- Turns hand torque into thrust in a clamp, and draws the jaw back when it is unscrewed. It must not unwind by itself.
- Datum: the thrust face; z towards the handle.
- In front: washer, pivot block, washer (1.2 + 18 + 1.2 mm), bores 7 mm or a little over, with 0.4 mm of play. A 2.5 mm spring pin retains them. Room ends at z = -26.7.
- Nut: Tr 12 × 3, 24 mm long, the middle 17 mm threaded, 9 mm minor diameter. Its centre travels from z = 16.8 to 113.9. It is fitted from the handle end.
- Handle: its face is at z = 137; it is pressed on and grips from z = 155 to 183 in an 8.3 mm socket.
- Loads: 1,600 N thrust, 3 N·m.
- Indoor use, greased; 30,000 a year.

Cold heading C45 wire and rolling the thread wastes little steel at this volume. The wire is 10.3 mm, close to the pitch diameter, so that rolling fills the crests.

The lead angle is 5.2°, and greased steel at a friction of 0.15 holds up to 8.8°, so the thread locks. Its core, 8.5 mm, sees 1,600 / 57 = 28 MPa.

A 12 × 2.5 mm collar gives the thrust face. Behind it one lead stays plain, and the thread runs from z = 5.5 to 129, which covers the nut's full thread at both ends of its travel. The 6.9 mm tip is 25.5 mm long and cross-drilled at z = -22.05 for the pin.

The shank is 8.4 mm. Its rolled knurl stands at 8.8, so it bites in the handle's socket yet passes through the nut's 9 mm bore. Twisting stress there is 26 MPa.

The part in CadQuery (millimetres):

```python
"""Spindle."""

from math import radians, tan
import cadquery as cq

BAR = 18  # square bar of the pivot block
THREAD_D, LEAD, THREAD_ANGLE = 12, 3, 30
THREAD_ROOT = 8.5
GROOVE_FLAT = 1
BLANK_D = 10.3  # the wire, at the mean pitch diameter of 7e; it stays plain for one lead behind the collar
COLLAR_D, COLLAR, COLLAR_EDGE = 12, 2.5, 0.4
THREAD_START, THREAD_END = COLLAR + LEAD, 129
TIP_D = 6.9
TIP_LENGTH = 25.5
TIP_R = 0.2
WASHER_T = 1.2
PIN_D = 2.5
END_PLAY = 0.4
PIN_AT = -(2 * WASHER_T + BAR + END_PLAY + PIN_D / 2)
HANDLE_AT, SHANK_D = 137, 8.4  # the nut goes on over the shank, whose knurl stands at 8.8
SOCKET_END = 46
END_CHAMFER = 0.5

SPINDLE_END = HANDLE_AT + SOCKET_END
SPINDLE_BLANK = [  # diameter and place of each step, as headed
    (0, -TIP_LENGTH), (TIP_D - 2 * END_CHAMFER, -TIP_LENGTH), (TIP_D, END_CHAMFER - TIP_LENGTH), (TIP_D, 0),
    (COLLAR_D - 2 * COLLAR_EDGE, 0), (COLLAR_D, COLLAR_EDGE), (COLLAR_D, COLLAR - COLLAR_EDGE), (COLLAR_D - 2 * COLLAR_EDGE, COLLAR),
    (BLANK_D, COLLAR), (BLANK_D, THREAD_END - (BLANK_D - SHANK_D) / 2), (SHANK_D, THREAD_END),
    (SHANK_D, SPINDLE_END - END_CHAMFER), (SHANK_D - 2 * END_CHAMFER, SPINDLE_END), (0, SPINDLE_END)]


def rolled_thread():
    """It rises out of the blank behind the collar, and runs off over a chamfer down to the shank, where the nut goes on."""
    over = THREAD_D / 2 + 0.2
    mouth = GROOVE_FLAT / 2 + (over - THREAD_ROOT / 2) * tan(radians(THREAD_ANGLE / 2))
    turn = cq.Wire.makeHelix(LEAD, LEAD, THREAD_ROOT / 2).Edges()[0]
    path = cq.Wire.assembleEdges(
        [turn.moved(cq.Location((0, 0, k * LEAD))) for k in range(THREAD_END // LEAD + 2)]
    )
    groove = (
        cq.Workplane("XZ")
        .polyline([(THREAD_ROOT / 2, -GROOVE_FLAT / 2), (over, -mouth), (over, mouth), (THREAD_ROOT / 2, GROOVE_FLAT / 2)])
        .close()
        .sweep(path, isFrenet=True, clean=False)
    )
    return (
        cq.Workplane("XY", origin=(0, 0, THREAD_START))
        .circle(THREAD_D / 2)
        .extrude(THREAD_END - THREAD_START)
        .faces("<Z").edges().chamfer((THREAD_D - BLANK_D) / 2)
        .faces(">Z").edges().chamfer((THREAD_D - SHANK_D) / 2)
        .cut(groove)
    )


spindle = (
    cq.Workplane("XZ")
    .polyline([(d / 2, z) for d, z in SPINDLE_BLANK])
    .close()
    .revolve(360, (0, 0, 0), (0, 1, 0))
    .edges("%CIRCLE")
    .filter(lambda e: abs(e.Center().z) < 0.01 and abs(e.radius() - TIP_D / 2) < 0.01)
    .fillet(TIP_R)
)
spindle = spindle.cut(
    cq.Workplane("XY", origin=(0, 0, THREAD_START)).circle(THREAD_D).extrude(THREAD_END - THREAD_START)
)
spindle = spindle.cut(
    cq.Workplane("XZ", origin=(0, 0, PIN_AT)).circle(PIN_D / 2).extrude(TIP_D, both=True)
)

result = spindle.union(rolled_thread())
```
